The fork holds the wheel of a hand pressure roller on its handle. Datum: the centre of the handle's flat end, z toward the wheel.

- Handle end: steel cap, 23.5 mm across, inner wall at radius 11.15 mm. A 5.2 × 4 mm window, centred 8.3 mm off the axis, opens into a keyway 5 mm wide, 11 mm deep, floor at 7.6 mm.
- Countersunk 4.5 mm wood screw on the axis, head 9 mm, 90°, flush.
- Wheel: 34 mm diameter, 46.5 mm wide, axle at z = 28.5 mm. Its ends may rub only within 12 mm diameter.
- Axle: M6 × 60 bolt in a 48 mm long, 8 mm spacer tube; 10 mm hexagons, 6 mm nut, two threads showing.
- Load: 100 N with the handle at 30 to 90° to the work, even on one wheel end; 150 N at 45° without permanent bend.
- Stays 5 mm off flat work.
- Damp; 100,000 a year.

One 2 mm strip of S355MC, stamped and bent in a progressive die and zinc plated, does the whole job. With 100 N at 30° on one arm alone, the 13 mm wide base sees 97 MPa in bending and 158 in torsion, 290 combined; the steel yields at 355.

The bolt allows 60 − 6 − 2 = 52 mm between head and nut, exactly the tube and two strip thicknesses. Hollow bosses, 1.5 mm high, bring the eyes in to that. Their 11.2 mm flats are all the wheel can rub on, and the arms stay clear of its rim. The last 10 mm below the axle stands upright, so that head and nut seat squarely.

The eyes are 17 mm across, which keeps them 8.5 mm off the work.

A 5 mm lug, bent down from the base's edge, fits the keyway and stops the fork from turning. Its inside radius is only 1.6 mm, because a 3 mm one would drive it into the cap's wall. The cold-forming grade allows this.

The part in FreeCAD (millimetres):

```python
"""Fork."""

from math import cos, radians, sin

import FreeCAD as App
import Part
from FreeCAD import Vector

WHEEL_W = 46.5
END_PLAY = 1.5
SLEEVE_L = WHEEL_W + END_PLAY
SCREW_HEAD_D = 9
STRIP_T, STRIP_W, BEND_R = 2, 17, 4.5
REACH = 28.5  # from the ferrule to the axle
LEAN = 6  # the wings of the base rise, and the arms lean in, by this angle
SEAT_X = 11  # the base lies flat on the ferrule this far out
EYE_FLAT = 10  # from this far below the axle the eye stands square, to seat head and nut
FLARE_X, BLEND_R = 22, 6
NECK_W, NECK_X = 13, 12  # the base keeps this width right across the ferrule, to bear a hard lean
ARM_W, ARM_R, CHEEK_R = 13, 2, 8  # the arm tapers to this width, and swells into the cheek of the eye
TAPER_AT, ARM_AT, CHEEK_AT = 19, 6, 2.5  # below the axle
SCREW_HOLE_D, SINK_D = 6.6, SCREW_HEAD_D  # 90 degree countersink for the wood screw
BOSS_D, BOSS_H = 11.2, 1.5  # the embossed cone has a flat top and 45 degree flanks
AXLE_HOLE_D = 6.4  # close M6 clearance
BOSS_X = SLEEVE_L / 2
BOLT_X = BOSS_X + STRIP_T  # where head and nut bear
EYE_X = BOLT_X + BOSS_H
BASE_EDGE = [(NECK_X, NECK_W / 2), (FLARE_X, STRIP_W / 2)]
ARM_EDGE = [(TAPER_AT, STRIP_W / 2, BLEND_R), (ARM_AT, ARM_W / 2, ARM_R), (CHEEK_AT, STRIP_W / 2, CHEEK_R)]
LUG_W, LUG_L, LUG_R, LUG_CHAMFER = 5, 10, 1.6, 1.5
LUG_Y = NECK_W / 2 + LUG_R  # its inner face


def fork_path():
    """One half of the fork's outer face, seen from the side: middle, seat's end, corner, eye's root, tip."""
    seat, root = Vector(SEAT_X, 0, 0), Vector(EYE_X, 0, REACH - EYE_FLAT)
    wing = Vector(cos(radians(LEAN)), 0, sin(radians(LEAN)))
    corner = seat + wing * wing.dot(root - seat)
    return [Vector(0, 0, 0), seat, corner, root, Vector(EYE_X, 0, REACH + STRIP_W / 2)]


def inner_bend(point, before, after):
    """The inner face's corner opposite an outer one, where the strip turns between these two headings."""
    across = radians((before + after) / 2 + 90)
    return point + Vector(cos(across), 0, sin(across)) * (STRIP_T / cos(radians((after - before) / 2)))


def edge_at(shape, point):
    """The edge whose middle lies nearest to this point."""
    return min(shape.Edges, key=lambda e: e.CenterOfMass.distanceToPoint(point))


middle, seat, corner, root, tip = fork_path()
inner_seat = inner_bend(seat, 0, LEAN)
inner_corner = inner_bend(corner, LEAN, 90 + LEAN)
inner_root = inner_bend(root, 90 + LEAN, 90)

# One half of the bent strip
outline = [middle, seat, corner, root, tip]
outline += [tip - Vector(STRIP_T, 0, 0), inner_root, inner_corner, inner_seat, Vector(0, 0, STRIP_T), middle]
side = Part.Face(Part.makePolygon(outline)).translated(Vector(0, -STRIP_W, 0))
fork = side.extrude(Vector(0, 2 * STRIP_W, 0))
for point, radius in [
    (seat, BEND_R + STRIP_T),
    (inner_seat, BEND_R),
    (corner, BEND_R + STRIP_T),
    (inner_corner, BEND_R),
    (root, BEND_R),
    (inner_root, BEND_R + STRIP_T),
]:
    fork = fork.makeFillet(radius, [edge_at(fork, point)])

# Waisted base
edge = [(0, NECK_W / 2), *BASE_EDGE, (corner.x, STRIP_W / 2)]
points = [Vector(x, -y, 0) for x, y in edge] + [Vector(x, y, 0) for x, y in edge[::-1]]
plan = Part.Face(Part.makePolygon(points + points[:1])).extrude(Vector(0, 0, tip.z))
plan = plan.makeFillet(
    BLEND_R, [edge_at(plan, Vector(x, s * y, tip.z / 2)) for x, y in BASE_EDGE for s in (-1, 1)]
)
fork = fork.common(plan)

# Tapered arm and round eye
edge = [(STRIP_W / 2, 0), *[(half, REACH - at) for at, half, _ in ARM_EDGE], (STRIP_W / 2, REACH)]
points = [Vector(0, -y, z) for y, z in edge[::-1]] + [Vector(0, y, z) for y, z in edge]
eye = Part.Arc(points[-1], Vector(0, 0, REACH + STRIP_W / 2), points[0]).toShape()
arm = Part.Face(Part.Wire(Part.makePolygon(points).Edges + [eye])).extrude(Vector(corner.x, 0, 0))
for at, half, radius in ARM_EDGE:
    arm = arm.makeFillet(radius, [edge_at(arm, Vector(corner.x / 2, s * half, REACH - at)) for s in (-1, 1)])
fork = fork.common(arm)

# Boss toward the wheel, its hollow, and the axle hole
boss = Part.makeCone(BOSS_D / 2, BOSS_D / 2 + BOSS_H, BOSS_H, Vector(BOSS_X, 0, REACH), Vector(1, 0, 0))
hollow = boss.translated(Vector(STRIP_T, 0, 0))
axle_hole = Part.makeCylinder(AXLE_HOLE_D / 2, STRIP_T + 2, Vector(BOSS_X - 1, 0, REACH), Vector(1, 0, 0))
fork = fork.fuse(boss).cut(hollow).cut(axle_hole)
fork = fork.fuse(fork.mirror(Vector(0, 0, 0), Vector(1, 0, 0)))

# Lug, chamfered to find its way in
outline = [
    (0, 0),
    (LUG_Y, 0),
    (LUG_Y, -LUG_L),
    (LUG_Y + STRIP_T, -LUG_L),
    (LUG_Y + STRIP_T, STRIP_T),
    (0, STRIP_T),
    (0, 0),
]
lug = Part.Face(Part.makePolygon([Vector(-LUG_W / 2, y, z) for y, z in outline])).extrude(Vector(LUG_W, 0, 0))
lug = lug.makeFillet(LUG_R, [edge_at(lug, Vector(0, LUG_Y, 0))])
lug = lug.makeFillet(LUG_R + STRIP_T, [edge_at(lug, Vector(0, LUG_Y + STRIP_T, STRIP_T))])
lug = lug.makeChamfer(
    LUG_CHAMFER, [edge_at(lug, Vector(s * LUG_W / 2, LUG_Y + STRIP_T / 2, -LUG_L)) for s in (-1, 1)]
)
fork = fork.fuse(lug).removeSplitter()

screw_hole = Part.makeCylinder(SCREW_HOLE_D / 2, 2 * STRIP_T, Vector(0, 0, STRIP_T), Vector(0, 0, -1))
sink = Part.makeCone(SINK_D / 2, 0, SINK_D / 2, Vector(0, 0, STRIP_T), Vector(0, 0, -1))
fork = fork.cut(screw_hole).cut(sink).removeSplitter()

result = fork
Part.show(result)
```
